The seam between a spray drone's plastic body and its removable canopy has to keep out chemical spray and rinsing water, to IP64. Measured from the body's centre, the flat rim has corners at (156, 29), (132, 49), (125, 98), (103.1, 120.6), (52.9, 149.6) and (42, 168) mm, mirrored into all four quarters; its land is about 2.5 mm wide, and the canopy's ledge covers the outer 1.6 mm of it. The canopy stands on posts of its own that stop it 2 mm above the rim, it comes off for every repair, and we need 3,000 seals a year.

The posts fix the gap at 2 mm, so the seal must be soft enough to close it without lifting the canopy. Closed-cell foam 3 mm thick is squeezed by a third, which takes up unevenness in two large mouldings and does not soak up liquid.

The ring follows the rim's outline and is 3.2 mm wide. That covers the whole land and the narrower ledge above it, with a little to spare inward. Left loose, so limp a ring has nothing to hold it on the plain land: where it slips 1.6 mm inward, it leaves the ledge and the seam is open. The foam therefore has a self-adhesive back over its full width. The rim is wiped clean and the ring is stuck down along its outer edge, where it stays when the canopy comes off.

It is cut in one piece from sheet, 312 × 336 mm. Strips would waste less foam, but each joint would be a way in for water. The corners have 6 mm radii, inside and out, which a bent steel cutting rule can follow.

The model, in build123d:

```python
"""Canopy gasket."""

import math
from build123d import *

ARMS = 6
ARM_STEP = 360 / ARMS
ROOT_R, ROOT_HALF = 156, 29
WAIST, CHEEK, NOSE = (132, 49), (125, 98), (42, 168)
GASKET_T = 3  # closed-cell foam; its face at z = 0 is self-adhesive and sticks to the rim
GASKET_W = 3.2
CANOPY_CORNER = 6
CUT = Mode.SUBTRACT


def cos(angle):
    return math.cos(math.radians(angle))


def sin(angle):
    return math.sin(math.radians(angle))


def swung(point, angle, about=(0, 0)):
    x, y = point
    return about[0] + x * cos(angle) - y * sin(angle), about[1] + x * sin(angle) + y * cos(angle)


def all_round(quarter):
    """An outline that is symmetric about both axes, from its first quarter."""
    half = [*quarter, *[(-x, y) for x, y in quarter[::-1]]]
    return [*half, *[(-x, -y) for x, y in half]]


def anticlockwise(points):
    area = sum(a[0] * b[1] - b[0] * a[1] for a, b in zip(points, points[1:] + points[:1]))
    return points if area > 0 else points[::-1]


def inset(points, by):
    """A polygon with every side moved inward."""
    points, out = anticlockwise(list(points)), []
    for a, b, c in zip(points[-1:] + points[:-1], points, points[1:] + points[:1]):
        m, n = (Vector(p[1] - q[1], q[0] - p[0]).normalized() for p, q in ((a, b), (b, c)))
        shift = (m + n) * (by / (1 + m.dot(n)))
        out.append((b[0] + shift.X, b[1] + shift.Y))
    return out


def outline(points, radius=0):
    with BuildSketch() as sketch:
        Polygon(*anticlockwise(list(points)), align=None)
        if radius:
            fillet(sketch.vertices(), radius)
    return sketch.face()


def pad(shape, z0, z1, draft=0, radius=0, on=Plane.XY, mode=Mode.ADD):
    """Extrudes a polygon, or a sketch that is symmetric about x, from z0 to z1; it narrows that way by the draft."""
    way = 1 if z1 > z0 else -1
    sketch = shape if isinstance(shape, Face) else outline([(x, way * y) for x, y in shape], radius)
    solid = extrude(sketch, abs(z1 - z0), taper=draft, clean=False, mode=Mode.PRIVATE)
    add(Plane(on.offset(z0).origin, on.x_dir, on.z_dir * way) * solid, mode=mode)


BODY_QUARTER = [(ROOT_R, ROOT_HALF), WAIST, CHEEK, swung((ROOT_R, -ROOT_HALF), ARM_STEP), swung((ROOT_R, ROOT_HALF), ARM_STEP), NOSE]
BODY_PLAN = all_round(BODY_QUARTER)

with BuildPart() as part:
    pad(BODY_PLAN, 0, GASKET_T, radius=CANOPY_CORNER)
    pad(inset(BODY_PLAN, GASKET_W), 0, GASKET_T, radius=CANOPY_CORNER, mode=CUT)

result = part.part
```
